On top of a ball launcher's column, this part houses the servo that swings the head and holds the upper bearing of that swing. From the swing axis at the column's top face, it is screwed to a flange 82 mm wide that runs from 11 to 77 mm behind the axis, with screws 37 mm to each side at 18, 44 and 70 behind; the head's pin, 5.6 mm thick, stands from 3.5 to 8.5 above, and a 15 mm wide lever runs back from it, 0.5 to 3.5 above the face, and swings 20 degrees each way. The servo's case, 20 x 40.4 mm, fills the space from 24 to 64 behind and 25 to 62 above; its rear lugs seat 35 above at ±5 and 68 behind, and a rail for its front lugs seats 37.5 above at ±16 and 20 behind. Lifting by the head loads the bearing with 41 N sideways and 30 N upward; 5,000 a year.

Bearing and servo must keep their distance, or the servo's pin would bind in the lever. So one ABS moulding holds both. A 3 mm lug reaches forward over the head's pin, with a 5.9 mm hole. The 41 N presses on it with 41 / (5.6 x 3) = 2.4 MPa, and the 30 N, 11 mm in front of the cover's wall, bends it with about 9 MPa.

The servo hangs from the roof on four bosses, two for its rear lugs and two for the rail. They narrow downward and are open below, so the mould's core forms them without slides, and the screws go in from below before the cover is put on. The roof is 67 mm above the seat, which leaves 2.5 mm over the servo inside the 2.5 mm wall.

In front a window, 32 mm wide at its foot, lets the lever swing. A flange, 2.5 mm thick, matches the column's and takes the six screws outside the walls, where a screwdriver reaches them.

The model, in build123d:

```python
"""Top cover. The swing axis stands at x = 0, y = 10, the column's top face lies at z = 453, and +y is to the rear."""

import math
from functools import cache
from build123d import *

WALL = 2.5
THICK = 3
DRAFT = 1
RIB_DRAFT = 0.6
PILOT = {2.2: 1.8, 2.9: 2.4, 3.5: 2.9, 4.2: 3.5}  # at the mouth, for thread-forming screws in plastic
SCREW_HOLE = 3.2
COLUMN_HALF = 34.5
TUBE_Z = 430
PAN_Y = 10
GUIDE_TOP = 453
GUIDE_FRONT_Y = 21
GUIDE_REAR_Y = 87
TOP_FLANGE_HALF, TOP_SCREW_X, TOP_SCREW_Y = 41, 37, (28, 54, 80)
TOP_COVER = [(32, GUIDE_TOP, 0), (31, 487, 20), (22.5, 520, 9)]  # x, z, radius
PAN_PIN_D = 5.6
LUG_R = 6
SERVO_Y, SERVO_LUG_Z, SERVO_HOLES, SERVO_OFFSET = 44, 488, (10, 48), 10  # standard servo
SERVO_RAIL_X = 16
BAR_HIGH = 23.5


def rise(run, angle):
    return run * math.tan(math.radians(angle))


TOP_SCREWS = [(s * TOP_SCREW_X, y) for s in (-1, 1) for y in TOP_SCREW_Y]
SERVO_RAIL_Y = SERVO_Y + SERVO_OFFSET - SERVO_HOLES[1] / 2
LUG_Z = TUBE_Z + BAR_HIGH + THICK + 0.5


def facing(y):
    """Sketches in x, z; a positive amount goes toward the front."""
    return Plane.XZ.offset(-y)


def level(z):
    return Plane.XY.offset(z)


def pair(u, v):
    return [(-u, v), (u, v)]


def both_sides(corners):
    """The whole outline from the corners of its right half."""
    return [*corners, *[(-c[0], *c[1:]) for c in reversed(corners) if c[0]]]


def rounded_path(points, radii, closed=False):
    """Straights through the points, with an arc at each corner that has a radius."""
    points, runs = [Vector(p) for p in points], []
    for k, (p, r) in enumerate(zip(points, radii)):
        if not r:
            runs.append([p])
            continue
        a, b = (points[k - 1] - p).normalized(), (points[(k + 1) % len(points)] - p).normalized()
        half = math.radians(a.get_angle(b)) / 2
        runs.append([p + a * r / math.tan(half), p + (a + b).normalized() * (r / math.sin(half) - r), p + b * r / math.tan(half)])
    edges = []
    for run, after in zip(runs, runs[1:] + [runs[0] if closed else None]):
        edges += [Edge.make_three_point_arc(*run)] if len(run) == 3 else []
        edges += [Edge.make_line(run[-1], after[0])] if after else []
    return Wire(edges)


def outline(corners, inset=0, mode=Mode.ADD):
    """A polygon of corners (u, v) or (u, v, radius) in the open sketch, its sides moved in by inset."""
    given = [Vector(c[:2]) for c in corners]
    turning = Vector(0, 0, math.copysign(1, sum(a.cross(b).Z for a, b in zip(given, given[1:] + given[:1]))))
    inward = [turning.cross(b - a).normalized() for a, b in zip(given, given[1:] + given[:1])]
    points, radii = [], []
    for k, corner in enumerate(corners):
        a, b = inward[k - 1], inward[k]
        points.append(given[k] + (a + b) * inset / (1 + a.dot(b)))
        radii.append(max(corner[2] - inset * math.copysign(1, a.cross(b).dot(turning)), 0) if corner[2:] and corner[2] else 0)
    add(Face(rounded_path(points, radii, closed=True)), mode=mode)


def drafted(part, amount, angle=DRAFT, mode=Mode.ADD):
    """Extrudes the pending sketch with its sides leaning in by the angle (out, if it is negative)."""
    plane = part.pending_face_planes[0]
    root = Plane(plane.origin, z_dir=plane.z_dir * math.copysign(1, amount))
    solids = extrude(amount=amount, mode=Mode.PRIVATE).solids()
    add([s.draft([f for f in s.faces() if abs(f.normal_at().dot(root.z_dir)) < 0.5], root, angle) for s in solids], mode=mode)


def posts(plane, spots, d, amount, angle=RIB_DRAFT, mode=Mode.ADD):
    """Round bosses, d across on the plane, that narrow by the angle."""
    way, tip = plane.z_dir * math.copysign(1, amount), d / 2 - rise(abs(amount), angle)
    roots = [Plane(plane.from_local_coords(spot), z_dir=way) for spot in spots]
    add([Solid.make_cone(d / 2, tip, abs(amount), r) if angle else Solid.make_cylinder(d / 2, abs(amount), r) for r in roots], mode=mode)


def holes(plane, spots, d, amount, angle=0):
    posts(plane, spots, d, amount, angle, Mode.SUBTRACT)


def pilots(plane, spots, screw, amount):
    """Pilot holes with a lead-in for thread-forming screws."""
    holes(plane, spots, PILOT[screw], amount, RIB_DRAFT)
    holes(plane, spots, PILOT[screw] + 0.7, math.copysign(0.5, amount), 45)


def top_cover_body(inset):
    with BuildPart() as cover:
        with BuildSketch(level(GUIDE_TOP)):
            with Locations((0, (GUIDE_FRONT_Y + GUIDE_REAR_Y) / 2)):
                Rectangle(4 * COLUMN_HALF, GUIDE_REAR_Y - GUIDE_FRONT_Y - 2 * inset)
        drafted(cover, 80, 1.5)
        with BuildSketch(facing(GUIDE_REAR_Y + 1)):
            outline(both_sides([(TOP_COVER[0][0] + 0.3, GUIDE_TOP - 10), *TOP_COVER[1:]]), inset)
        extrude(amount=GUIDE_REAR_Y, mode=Mode.INTERSECT)
        fillet([e for f in cover.faces() if abs(f.normal_at().Y) > 0.9 for e in f.edges() if e.center().Z > GUIDE_TOP + 1], 4 - inset)
    return cover.part


@cache
def make_top_cover():
    roof = TOP_COVER[-1][1] - WALL
    with BuildPart() as cover:
        add(top_cover_body(0))
        with BuildSketch(level(GUIDE_TOP)):
            outline(both_sides([(TOP_FLANGE_HALF, GUIDE_FRONT_Y, 4), (TOP_FLANGE_HALF, GUIDE_REAR_Y, 4)]))
            with Locations(TOP_SCREWS):
                Circle(SCREW_HOLE / 2, mode=Mode.SUBTRACT)
        extrude(amount=WALL)
        with BuildSketch(level(LUG_Z)):  # lug for the head's pin
            outline([(0, PAN_Y - 12, LUG_R), (13, GUIDE_FRONT_Y + 1), (-13, GUIDE_FRONT_Y + 1)])
        extrude(amount=THICK)
        add(top_cover_body(WALL), mode=Mode.SUBTRACT)
        with BuildSketch(level(GUIDE_TOP)):  # window for the head's lever
            with Locations((0, GUIDE_FRONT_Y)):
                Rectangle(32, 10)
        drafted(cover, LUG_Z - GUIDE_TOP, 3, Mode.SUBTRACT)
        holes(level(LUG_Z), [(0, PAN_Y)], PAN_PIN_D + 0.3, THICK)
        holes(level(LUG_Z), [(0, PAN_Y)], PAN_PIN_D + 1, 0.5, 45)
        for spots, z in ((pair(SERVO_HOLES[0] / 2, SERVO_RAIL_Y + SERVO_HOLES[1]), SERVO_LUG_Z), (pair(SERVO_RAIL_X, SERVO_RAIL_Y), SERVO_LUG_Z + WALL)):  # for the servo's rear lugs and its rail
            posts(level(z), spots, 5.8, roof - z + 0.5, -RIB_DRAFT)
            pilots(level(z), spots, 2.9, SERVO_LUG_Z + 26 - z)
    return cover.part


result = make_top_cover()
```
